- Fastens a video plug to a server by hand; two per plug, 20,000 a year.
- Mates with a 4-40 UNC jack post (2.85 x 0.635).
- Runs in a soft plastic hood 31 long. From the hood's front the bore is 3.1 to a depth of 7.7, then 2.4 to 15.2, then widens from 3 to 3.3 at the rear.
- The screw goes in from the rear and must afterwards stay captive, yet slide freely.
- Drawn back, its tip must be inside the hood's front face. Tightened, it must stand 4 out.
- A plastic knob, moulded on before the screw goes in, stops on the hood's rear face when tight. It has about 10 of length for its grip on the screw, and must neither turn nor pull off.
- Finger torque only; worn by frequent plugging.

The narrow part of the bore can act as the retainer. The thread is 7.5 mm long, is screwed through the 2.4 mm section once, and then can't slide back. Behind it the neck is 2.2 mm, 0.1 mm clear all round, and runs to 20 mm from the tip. Tightened, it still reaches 0.8 mm past the narrow section.

With the tip 4 mm out of a 31 mm hood, the knob starts 35 mm from the tip. The screw is 44 mm long, so 9 mm sits in the knob. It ends in a 4 mm head, 1.2 mm thick, which stops the knob pulling off the 2.8 mm shank.

At this volume I cold head it from C10C steel wire. The thread is rolled, and so is a knurl under the knob that takes the torque, though the model doesn't show it. The long neck is plunge ground, since a heading die can't form an undercut. Nickel plating resists wear and handling.

CAD program (FreeCAD, mm):

```python
"""Thumbscrew."""

import FreeCAD as App
import Part
from FreeCAD import Vector

THREAD_D = 2.85
THREAD_L = 7.5
NECK_D, NECK_Z, SHANK_D, STEM_L, STEM_HEAD = 2.2, 20, 2.8, 44, (4, 1.2)


def stem_outline(thread_d, neck_d):
    """Half section of a thumbscrew, from its tip at z = 0."""
    head_r, head_z = STEM_HEAD[0] / 2, STEM_L - STEM_HEAD[1]
    return [(0, 0), (thread_d / 2 - 0.3, 0), (thread_d / 2, 0.5), (thread_d / 2, THREAD_L), (neck_d / 2, THREAD_L), (neck_d / 2, NECK_Z),
            (SHANK_D / 2, NECK_Z + 0.5), (SHANK_D / 2, head_z), (head_r, head_z), (head_r, STEM_L - 0.3), (head_r - 0.3, STEM_L), (0, STEM_L)]


points = [Vector(r, 0, z) for r, z in stem_outline(THREAD_D, NECK_D)]
profile = Part.Face(Part.makePolygon(points + points[:1]))
result = profile.revolve(Vector(0, 0, 0), Vector(0, 0, 1), 360)

Part.show(result)
```
